- Job: keep water out of a mower's electronics box where a heat sink covers a window in its floor.
- Datum: centre of the window, which is 44 x 40 mm with 2 mm corners.
- The sink's flat base, 68 x 86 mm, lies under the floor. Four bosses of 7.4 mm at (±26, ±38) hold it 1.35 mm away.
- A thermal pad of 40 x 36 mm passes through the window and must stay free.
- The sink runs warm, and is hosed and splashed from below.
- The seal has to stay on the sink while this is lifted into place from underneath.
- One per mower, 30,000 a year.

The gap is fixed at 1.35 mm, so the thickness follows from the squeeze. Closed-cell foam seals well when pressed by about a third, and 2 mm foam loses 32% here. Its adhesive back holds it on the sink during assembly.

A flat ring is cut on a steel-rule die, which needs no mould. The opening is 45 x 41 mm, 0.5 mm outside the window's edge on each side, so no foam hangs into the window or touches the thermal pad. The outside is 60 x 56 mm, which gives a sealing band 7.5 mm wide. It ends 4 mm inside the sink's nearest edge and about 7 mm short of the bosses, so a slightly crooked placement still seals. The corners are rounded inside and out, so that the band keeps its width round them.

The model, in FreeCAD:

```python
"""Sink gasket."""

import FreeCAD as App
import Part
from FreeCAD import Vector

CHIP = (40, 36)


def slab(window, z0, z1, grow=0):
    """A plate from z0 to z1 with rounded corners, grown all round."""
    x0, x1, half, r = window
    box = Part.makeBox(x1 - x0 + 2 * grow, 2 * (half + grow), z1 - z0,
                       Vector(x0 - grow, -half - grow, z0))
    uprights = [e for e in box.Edges if abs(e.CenterOfMass.z - (z0 + z1) / 2) < 1e-6]
    return box.makeFillet(r + grow, uprights)


def sink_window():
    return -CHIP[0] / 2 - 2, CHIP[0] / 2 + 2, CHIP[1] / 2 + 2, 2


def make_sink_gasket():
    gasket = slab(sink_window(), 0, 2, 8)
    return gasket.cut(slab(sink_window(), 0, 2, 0.5))


result = make_sink_gasket()
Part.show(result)
```
